A curved engine door of 2 mm stainless sheet, about 2 m long, needs stiffening across its curve at three places. Take the axis of the door's curve as datum: the sheet's inner radius is 573 mm, from 6° below level to the hinge at 46.5° above. A 30 mm tube runs along the door at 553 mm radius and 14°, and ends against each stiffener. At the rear one, a gas strut of 600 N pushes on a shoulder stud at 550 mm radius and 30°. The stud has 8 mm of M8 thread, and the strut acts 20 mm beside the face. A seal touches the door up to 38 mm below the axis. Two doors a machine make 300 pieces a year.

The stiffener must hold the door's curve and pass the strut's force towards the hinge. An arc cut from flat 304 sheet does both. The laser gives it the door's 573 mm radius exactly, so it also acts as a template when the thin skin is welded to it.

It is 40 mm deep, from 533 to 573 mm radius, which gives the 30 mm tube a full face to be welded to. The strut stands about 165 mm from the hinge, so it bends the arc with at most 99 N m, or 46 MPa at 8 mm thickness. Its 20 mm offset adds up to 35 MPa. The 8 mm also takes the stud's whole thread.

The arc runs from 2° below level to 44°. Its lower end stays 18 mm above the seal. All the pieces have the tapped hole, although only the rear one of each door uses it, so there is a single part to cut and stock.

The part in build123d (millimetres):

```python
"""Door rib. The axis of the door's curve runs along Y, 1000 above the origin."""

import math
from build123d import *

X, Y, Z = Vector(1, 0, 0), Vector(0, 1, 0), Vector(0, 0, 1)
SIDES = RIGHT, LEFT = -1, 1
CUT = Mode.SUBTRACT
REAR_PLATE_Y = 4415
AXIS_Z, BARREL_R, SKIN = 1000, 575, 2
DOOR_TOP = 46.5
DOOR_RIB_T = 8


def facing(point, way, across=None):
    """A place whose z points along way, and whose x along across."""
    way = Vector(way).normalized()
    across = Vector(across) if across is not None else (Y if abs(way.X) > 0.5 else X)
    return Plane(Vector(point), across - way * across.dot(way), way).location


def polar(r, angle, y, side=LEFT):
    """A point about the axis of the door's curve."""
    return Vector(side * r * math.cos(math.radians(angle)), y, AXIS_Z + r * math.sin(math.radians(angle)))


DOOR_STUD = polar(550, 30, REAR_PLATE_Y)


def pierce(spots, d, depth=8):
    add([Solid.make_cylinder(d / 2, 2 * depth, Plane(spot).offset(-depth)) for spot in spots], mode=CUT)


def rolled(r, t, angles, ys, side=LEFT):
    """Part of a shell about the axis of the door's curve; r is its inner radius."""
    section = Face(Wire.make_polygon([polar(radius, angles[0], y, side) for radius, y in ((r, ys[0]), (r + t, ys[0]), (r + t, ys[1]), (r, ys[1]))]))
    revolve(section, Axis(Z * AXIS_Z, -Y * side), angles[1] - angles[0])


with BuildPart() as part:
    rolled(BARREL_R - SKIN - 40, 40, (-2, DOOR_TOP - 2.5), (-DOOR_RIB_T / 2, DOOR_RIB_T / 2))
    pierce([facing((DOOR_STUD.X, 0, DOOR_STUD.Z), Y)], 8)

result = part.part
```
